4,000 a year, two per robot. The part holds a wheel motor's fixed shaft up into an open seat in a steel arm, and must keep the shaft from turning.

Datum is the shaft's centre, z up. The shaft is 16 mm with two level flats, 13 mm across; the lower flat is at z −6.5 and 9.3 mm wide. The arm is 18 mm thick and its underside is at z −6. It has two M6 threads, 12 mm deep, 14 mm ahead of and behind the centre. At 25 mm behind the centre the arm steps down, so the part has to end before that. The motor's torque peaks at 13 N m, in both directions. The wheel comes off for service perhaps once a year. Indoor floors, wet at times from mopping.

The cap has to press on the flat, not on the arm. With the shaft seated, the flat stands 0.5 mm below the arm's underside, so a plain flat bar touches the shaft first and all the screw force goes into clamping.

With 4 kN in each screw the flat carries 8 kN. The peak torque shifts that force by 13 N m / (2 × 8 kN) = 0.8 mm from the middle, well inside the 9.3 mm flat, so the joint does not rock open.

Between the screws the bar bends with 4 kN × (14 − 2.3) mm = 47 N m. A section 16 wide and 12 thick has 384 mm³, which gives 122 MPa, about half the yield of S235.

It is sawn from 16 by 12 mm bright bar to 44 mm, which ends 3 mm short of the arm's step. Two 6.6 mm holes are drilled in a jig. No face needs milling. Tumbling breaks the edges, and zinc keeps mop water from rusting it.

The part in FreeCAD (millimetres):

```python
"""Clamp cap. Here z = 0 is its top face, which presses on the shaft's lower flat, 6.5 mm below the shaft's centre."""

import FreeCAD as App
import Part
from FreeCAD import Vector

CAP_BOLTS = 28
CAP_T = 12
CAP_W = 16
CAP_L = 44
CLEAR = {3: 3.4, 4: 4.5, 5: 5.5, 6: 6.6}  # ISO 273 clearance holes
Z = Vector(0, 0, 1)


def make_clamp_cap():
    cap = Part.makeBox(CAP_L, CAP_W, CAP_T, Vector(-CAP_L / 2, -CAP_W / 2, -CAP_T))
    holes = [Part.makeCylinder(CLEAR[6] / 2, CAP_T, Vector(x, 0, 0), -Z) for x in (-CAP_BOLTS / 2, CAP_BOLTS / 2)]
    return cap.cut(holes)


result = make_clamp_cap()
Part.show(result)
```
